Both wheel motors of an indoor robot cart need one carrier that keeps their axles in line. Datum: floor under the middle of the cart's drawer rack; x forward, y left, z up.

- Axles: on x 92, z 85, 16 across with a flat 6.5 above the axis, running inward from shoulders at y ±160 to ±114.
- Clamp caps below, tops at z 83: M6 bolts at x 78.5 and 105.5, y ±125 and ±147, 3.3 kN each.
- Side rails above, underside at z 130: M5 screws at x 40, 100, 160, y ±138.
- Lead clips underneath at z 88: M4 at x 48, y ±72.5.
- Loads: up to 300 N upward at one tyre (y ±192), and 10 N m of motor torque.
- Room: x −12 to 250; wheel hubs turn outside y ±163.5.
- 15 a year, with little money for tooling.

Thick metal is needed at the axles and little elsewhere, which suits a hollow sand casting: one pattern and one core box, 4 mm walls, 2° of draft. A window of 136 × 236 in the top carries the core.

Each axle gets a pad 48 wide, with 16 mm of thread for the clamp bolts. A slot of 16.1 is milled in it up to the axle's flat. Both slots are cut in one set-up, and that is what aligns the wheels. Four bolts press the flat home with about 13 kN; over half its 9.3 mm width that holds 62 N m against 10. The pads' outer faces are milled as seats for the shoulders.

Two 4 mm ribs run from pad to pad, so the wheels' bending passes across the floor. Six bosses stand 2 mm above the roof, so only they are milled for the rails, and each has 11 mm of thread.

CAD program (CadQuery, mm):

```python
"""Drive chassis. The rails lie on its bosses; each axle's flat lies in a slot of a pad, and its shoulder on the pad's face."""

import math
import cadquery as cq

SIDES = (-1, 1)
FRAME_Y, FRAME_Z = 160, 130  # outer face and underside of the deck rails
FRAME_BOLT_Y = 138
AXLE_X, AXLE_Z = 92, 85
AXLE_FLAT = 6.5
CHASSIS, CHASSIS_X, CHASSIS_Z = (184, 316, 40), 100, 108
CHASSIS_R, CHASSIS_EDGE = 15, 7
VENT_HOLE, VENT_HOLE_AT = 5, (177, 105)  # in each side, ahead of the tyre
CHASSIS_WALL, CHASSIS_WINDOW, WINDOW_R = 4, (136, 236), 15  # the core stands on a print through the top
CAST_DRAFT, CAST_R, CAST_STOCK = 2, 3, 2
FLOOR_Z = CHASSIS_Z - CHASSIS[2] / 2
BOSS_D, BOSS_Z, BOSS_PITCH = 18, 119, 60  # three bosses carry each deck rail
PAD_W, PAD_IN, PAD_Z, PAD_TOP, PAD_ROOT, PAD_BLEND = 48, 111, 84, 100, 102, 2.5  # a pad for each axle
PAD_R, SHOULDER_TOP = 4, 113  # each pad stands out of the side, as a seat for the axle's shoulder
RIB_T, RIB_R, RIB_PITCH, RIB_TOP = 4, 1.5, 30, 98  # two ribs run from pad to pad
SLOT_IN, SLOT_R, CRADLE_D, LEAD_IN = 107, 6.5, 16.1, 0.5  # both slots are milled in line, and aim the axles
CLAMP_Y = 136
CLAMP_BOLTS = (27, 22)
CLIP_X, CLIP_Y, CLIP_BOSS = 48, 84, (12, 9)  # clips for the motors' leads
CLIP_REACH = 11.5  # from the cable to the clip's screw


def grid(x_pitch, y_pitch, x_count, y_count, at=(0, 0)):
    return [(at[0] + (i - (x_count - 1) / 2) * x_pitch, at[1] + (j - (y_count - 1) / 2) * y_pitch) for i in range(x_count) for j in range(y_count)]


CHASSIS_SCREW_X = [CHASSIS_X + k * BOSS_PITCH for k in (-1, 0, 1)]


def level_plane(z):
    return cq.Workplane("XY", origin=(0, 0, z))


def rounded_rect(length, width, r):
    return cq.Sketch().rect(length, width).vertices().fillet(r)


CHASSIS_SCREWS = [(x, s * FRAME_BOLT_Y) for s in SIDES for x in CHASSIS_SCREW_X]
CLAMP_BOLT_AT = [spot for s in SIDES for spot in grid(*CLAMP_BOLTS, 2, 2, (AXLE_X, s * CLAMP_Y))]
CLIP_SCREW_AT = [(CLIP_X, s * (CLIP_Y - CLIP_REACH)) for s in SIDES]
CHASSIS_TOP, SLOT_TOP = CHASSIS_Z + CHASSIS[2] / 2, AXLE_Z + AXLE_FLAT


def chassis_body(inset=0):
    """The rounded body as a full solid, or with inset the room in it."""
    length, width, height = [size - 2 * inset for size in CHASSIS]
    lean = height / 2 * math.tan(math.radians(CAST_DRAFT))

    def profile(plane, size):
        return cq.Workplane(plane).polyline([(-size / 2, 0), (size / 2, 0), (size / 2 - lean, height / 2), (lean - size / 2, height / 2)]).close()

    side = profile("XZ", length).extrude(width, both=True).edges("|Y and >Z").fillet(CHASSIS_R - inset)
    return (
        side.intersect(profile("YZ", width).extrude(length, both=True))
        .edges("|X and >Z")
        .fillet(CHASSIS_EDGE - inset)
        .mirror("XY", union=True)
        .translate((CHASSIS_X, 0, CHASSIS_Z))
    )


def level_face(part, z):
    """The largest level face at z."""
    return part.faces("|Z").filter(lambda f: abs(f.Center().z - z) < 0.1).sort(lambda f: f.Area())[-1].val()


def blend_roots(part, z, r):
    """Rounds the roots of what stands on the level face at z."""
    return part.newObject([edge for wire in level_face(part, z).innerWires() for edge in wire.Edges()]).fillet(r)


def chassis_skin():
    """The outside as cast, with stock on the bosses and the axle pads."""
    body, length = chassis_body(), FRAME_Y + CAST_STOCK + 1 - PAD_IN
    plan = (
        level_plane(CHASSIS_Z)
        .pushPoints([(AXLE_X, s * (PAD_IN + length / 2)) for s in SIDES])
        .placeSketch(rounded_rect(PAD_W, length, PAD_R))
    )
    pads = (
        plan.extrude(PAD_Z - CAST_STOCK - CHASSIS_Z, taper=CAST_DRAFT)
        .union(plan.extrude(SHOULDER_TOP - CHASSIS_Z, taper=CAST_DRAFT))
        .edges(">Z")
        .fillet(CAST_R)
    )
    # where the pads leave the body
    seams = cq.selectors.BoxSelector(
        (AXLE_X - PAD_W / 2 - 0.5, -CHASSIS[1] / 2 - 0.5, FLOOR_Z - 0.5),
        (AXLE_X + PAD_W / 2 + 0.5, CHASSIS[1] / 2 + 0.5, SHOULDER_TOP + 0.5),
        boundingbox=True,
    )
    bosses = level_plane(CHASSIS_TOP).pushPoints(CHASSIS_SCREWS).circle(BOSS_D / 2).extrude(FRAME_Z + CAST_STOCK - CHASSIS_TOP, taper=CAST_DRAFT)
    skin = body.union(pads).edges(seams).fillet(CAST_R).union(bosses)
    return blend_roots(skin, CHASSIS_TOP, FRAME_Z - CHASSIS_TOP - LEAD_IN)


def chassis_window(height):
    """The opening in the top, drawn up by height."""
    return (
        level_plane(CHASSIS_TOP - CHASSIS_WALL - 1)
        .pushPoints([(CHASSIS_X, 0)])
        .placeSketch(rounded_rect(*CHASSIS_WINDOW, WINDOW_R))
        .extrude(CHASSIS_WALL + 1 + height, taper=CAST_DRAFT)
    )


def chassis_room():
    """The hollow, less the pads, ribs and bosses that stand in it."""
    body, floor, roof = chassis_body(CHASSIS_WALL), FLOOR_Z + CHASSIS_WALL, CHASSIS_TOP - CHASSIS_WALL
    pads = (
        level_plane(floor)
        .pushPoints([(AXLE_X, s * FRAME_Y) for s in SIDES])
        .placeSketch(rounded_rect(PAD_W, 2 * (FRAME_Y - PAD_ROOT), 2 * CAST_R))
        .extrude(PAD_TOP - floor, taper=CAST_DRAFT)
        .edges(">Z")
        .fillet(CAST_R)
    )
    # where the pads meet the side walls
    wall_y = CHASSIS[1] / 2 - CHASSIS_WALL
    left, right = [
        cq.selectors.BoxSelector(
            (AXLE_X - PAD_W / 2 - 0.5, s * (wall_y - 4), floor - 0.5),
            (AXLE_X + PAD_W / 2 + 0.5, s * (wall_y + 0.5), PAD_TOP + 0.5),
            boundingbox=True,
        )
        for s in SIDES
    ]
    round_pads = body.cut(pads).edges(left + right).fillet(PAD_BLEND)

    bosses = level_plane(roof).pushPoints(CHASSIS_SCREWS).circle(BOSS_D / 2 - 1).extrude(BOSS_Z - roof, taper=CAST_DRAFT)
    room = blend_roots(body.cut(bosses), roof, CAST_R)
    clip_bosses = level_plane(floor).pushPoints(CLIP_SCREW_AT).circle(CLIP_BOSS[0] / 2).extrude(CLIP_BOSS[1] - CHASSIS_WALL, taper=CAST_DRAFT)
    ribs = (
        level_plane(floor)
        .pushPoints(grid(RIB_PITCH, 0, 2, 1, (AXLE_X, 0)))
        .slot2D(2 * PAD_IN, RIB_T, 90)
        .extrude(RIB_TOP - floor, taper=CAST_DRAFT)
        .edges(">Z")
        .fillet(RIB_R)
    )
    room = blend_roots(room.cut(clip_bosses).cut(ribs), floor, CAST_R)
    return room.intersect(round_pads)


chassis = chassis_skin().cut(chassis_room()).cut(chassis_window(CAST_STOCK))
# the machined faces
chassis = chassis.intersect(
    cq.Workplane("XY", origin=(CHASSIS_X, 0, PAD_Z)).box(2 * CHASSIS[0], 2 * FRAME_Y, FRAME_Z - PAD_Z, centered=(True, True, False))
)
slots = (
    level_plane(PAD_Z)
    .pushPoints([(AXLE_X, s * FRAME_Y) for s in SIDES])
    .placeSketch(rounded_rect(CRADLE_D, 2 * (FRAME_Y - SLOT_IN), SLOT_R))
    .extrude(SLOT_TOP - PAD_Z)
)
chassis = chassis.cut(slots).edges("<Z").chamfer(LEAD_IN)
window_rim = max(level_face(chassis, CHASSIS_TOP).innerWires(), key=lambda wire: wire.Length())
chassis = chassis.newObject(window_rim.Edges()).chamfer(LEAD_IN)
for spots, d, start, end in ((CHASSIS_SCREWS, 5, BOSS_Z, FRAME_Z), (CLAMP_BOLT_AT, 6, PAD_Z, PAD_TOP), (CLIP_SCREW_AT, 4, FLOOR_Z, FLOOR_Z + CLIP_BOSS[1])):  # tapped through
    chassis = chassis.cut(level_plane(start).pushPoints(spots).circle(d / 2).extrude(end - start))
chassis = chassis.cut(cq.Workplane("XZ").pushPoints([VENT_HOLE_AT]).circle(VENT_HOLE / 2).extrude(FRAME_Y, both=True))

result = chassis
```
